The stem of a vacuum switch moves through a thin steel bellows. Arc spatter would pierce it, so this part covers its inner half and also ties its end to the stem.

Measured from the stem's shoulder toward the end plate:
- The stem is 32 mm across above the 36 mm shoulder. The part rests there and is brazed at 870 °C.
- The bellows' end, 52 mm outside and 40 inside, is brazed vacuum-tight to this part at 1.5 mm and must be centred by it.
- A floating shield with a 76 mm opening surrounds the part at 16 to 22 mm; keep 8 mm away.
- A fixed screen with a 73 mm hole covers the bellows from 34.7 mm on. Opening moves this part 8 mm into it, at most 10.
- Air and bellows push with up to about 320 N.
- 20,000 a year.

A cup does both jobs: its floor ties bellows to stem and its wall hides the folds. I draw it from 1.5 mm 304L, which expands much as a steel bellows does and brazes well once nickel plated.

The outside is 57 mm, which leaves 9.5 mm to the floating shield. At 34 mm high the wall ends 0.7 mm before the fixed screen when the contacts are shut. The arc burns with the stem moving outward, and at 8 mm the two overlap by 7.3 mm, so the folds are covered when it matters.

The inner corner has a radius of 3 mm, twice the thickness, for drawing. That radius would lift the bellows off the floor, so a seat of 52.1 mm is bored into the corner. It centres the bellows with 0.1 mm for filler. The 32.1 mm hole does the same on the stem.

The part in OpenSCAD (millimetres):

```openscad
// Bellows shield. A seat bored into its corner takes the bellows' inner cuff.

$fn = 96;
eps = 0.01;

BRAZE_GAP = 0.1;  // on the diameter of every brazed seat
STEM_D = 32;
CUP_D = 57;
CUP_T = 1.5;
CUP_H = 34;
CUP_BEND = 3;
BELLOWS_D = 52;
CUFF_SEAT = BELLOWS_D + BRAZE_GAP;

// Half section of a round block with its bottom edge rounded
module half_section(r, h, bend) {
    hull() {
        square([r - bend, h]);
        translate([0, bend]) square([r, h - bend]);
        translate([r - bend, bend]) circle(bend);
    }
}

module cup() {
    rotate_extrude()
        difference() {
            half_section(CUP_D / 2, CUP_H, CUP_BEND + CUP_T);
            translate([0, CUP_T])
                half_section(CUP_D / 2 - CUP_T, CUP_H - CUP_T + eps, CUP_BEND);
            translate([0, -eps])
                square([(STEM_D + BRAZE_GAP) / 2, CUP_T + 2 * eps]);
            translate([0, CUP_T])
                square([CUFF_SEAT / 2, CUP_BEND]);
        }
}

cup();
```
